A conveyor's drive drum comes out through a 240 mm opening in a 6 thick side plate; this part closes that opening and carries the drum's bearing. From the shaft's axis, the bearing has a 20 thick flange with M16 screws, 40 long, on a 130 square, for a 55 shaft; the side plate has 13.5 holes on a 220 square, for M12 screws 25 long that enter from the belt's side; the drum's end lies 21.5 behind; a sliding take-up carriage must stop 135 along the conveyor, on a face 15 to 125 above the axis, and lower down a bracket begins 145 along. The radial load is at most 11 kN (5.2 from the belt when it slips, 1.8 from the gearmotor's weight, 3.8 from its torque), 16 hours a day, and 600 are needed a year.

The bearing's screws fall inside the 240 opening, with the drum's end close behind, so no nut could be held there. The plate itself must have the threads. It is 20 mm S235, laser-cut, tapped and powder-coated.

- **Thickness:** a 40 long M16 screw passes the 20 flange and fills the remaining 20, or 1.25 diameters of thread, without standing out toward the drum. The M12 screws from the other side get 19 and stay below the outer face.
- **Outline:** 270 square overlaps the opening by 15 at its narrowest and puts the M12 holes 25 from the edge. Its edge at 135 is also the carriage's stop, and it keeps 10 from the bracket.
- **Corners:** the radius of 10 leaves that edge straight up to 125, as high as the carriage reaches.
- **Bore:** 70 leaves 7.5 round the shaft.

Taking off this plate frees the drum sideways.

The part in CadQuery (millimetres):

```python
"""Bearing plate."""

import cadquery as cq

M12 = 12
M16 = 16
SQUARE_BOLTS = 130
BEARING_PLATE = 270
BEARING_PLATE_T = 20
BEARING_PLATE_BOLTS = 220
BEARING_PLATE_HOLE = 70

plate = (
    cq.Workplane("XY")
    .rect(BEARING_PLATE, BEARING_PLATE)
    .extrude(BEARING_PLATE_T)
    .edges("|Z")
    .fillet(10)
)

holes = (
    cq.Workplane("XY")
    .circle(BEARING_PLATE_HOLE / 2)
    .extrude(BEARING_PLATE_T)
    .rarray(SQUARE_BOLTS, SQUARE_BOLTS, 2, 2)
    .circle(M16 / 2)  # UCF211
    .extrude(BEARING_PLATE_T)
    .rarray(BEARING_PLATE_BOLTS, BEARING_PLATE_BOLTS, 2, 2)
    .circle(M12 / 2)
    .extrude(BEARING_PLATE_T)
)

result = plate.cut(holes)
```
